This is the floor and side walls of one robot locker (1,200 a year), which takes 25 kg and a box 260 mm wide, 170 high and 450 deep, and gets wiped out after spills; a separate hood, welded on outside its walls, closes top and back. With the rails' top and the rear rail's outer face as datums, it slides in from the rear over a 20 mm rear rail, a 20 mm bearer along its centre line, and a front rail that ends at 502 mm. There it passes an opening 306 mm wide, from 2 mm below to 205 mm above, in a plate whose front is at 504 mm; a push-on door seal needs 4 mm of edge beyond that, and the rear rail has screw holes 10 mm down, 100 mm to each side.

The rails and the bearer carry the goods, so the sheet only has to bridge from the bearer to its own walls. 1 mm of 5052-H32 does that, and it folds without cracking and doesn't rust when wiped.

One blank folds into a U, 302 mm wide outside, with walls up to 201 mm. No seam runs along the floor's sides, where spills collect. It has 2 mm of play on either side in the opening, so it slides in past welds and coating.

The walls end at 508 mm, which gives the door seal its 4 mm of edge. At the rear the floor runs on and folds down 18 mm over the rail's outer face. That tongue stops the trough at the right depth, and two 4.5 mm holes in it take the screws, out of the customer's reach.

The part in OpenSCAD (millimetres):

```openscad
// Liner trough. x runs toward the door, with the rear rail's outer face at x = -262 (BACK_X); z = 0 is the rails' top.

$fn = 96;
eps = 0.01;

TUBE = 20;
FAR_X = -252;
LINER_W = 302;
LINER_H = 203;
LINER_T = 1;
MOUTH_X = 246;
CLEAR_4 = 4.5;  // clearance hole for M4
BACK_X = FAR_X - TUBE / 2;

LINER_SCREWS = [-100, 100];

t = LINER_T;
r = t;                    // inside radius of the folds
y = LINER_W / 2 - t - r;  // centre of the side folds

// Points of a quarter-turn fold about c, from angle a0 to a1.
function arc(c, r, a0, a1, n = $fn / 4) =
    [for (i = [0:n]) let (a = a0 + (a1 - a0) * i / n) c + r * [cos(a), sin(a)]];

module fold_along_y(y0, y1) {
    translate([0, y1, 0]) rotate([90, 0, 0]) linear_extrude(y1 - y0) children();
}

module fold_along_x(x0, x1) {
    translate([x0, 0, 0]) rotate([90, 0, 90]) linear_extrude(x1 - x0) children();
}

// Floor and both side walls, seen along x.
module trough_section() {
    top = LINER_H - 2 * t;
    polygon(concat(
        [[-LINER_W / 2, top]],
        arc([-y, t + r], r + t, 180, 270),
        arc([y, t + r], r + t, 270, 360),
        [[LINER_W / 2, top], [LINER_W / 2 - t, top]],
        arc([y, t + r], r, 360, 270),
        arc([-y, t + r], r, 270, 180),
        [[-LINER_W / 2 + t, top]]
    ));
}

// Floor and the flange down the rear rail, seen along y.
module flange_section() {
    c = [BACK_X + r, -r];
    polygon(concat(
        [[0, t]],
        arc(c, r + t, 90, 180),
        [[BACK_X - t, -18], [BACK_X, -18]],
        arc(c, r, 180, 90),
        [[0, 0]]
    ));
}

difference() {
    union() {
        fold_along_x(BACK_X + 2, MOUTH_X) trough_section();
        fold_along_y(2 * t - LINER_W / 2, LINER_W / 2 - 2 * t) flange_section();
    }
    for (y = LINER_SCREWS)
        translate([BACK_X - t - eps, y, -TUBE / 2])
            rotate([0, 90, 0])
                cylinder(d = CLEAR_4, h = t + 2 * eps);
}
```
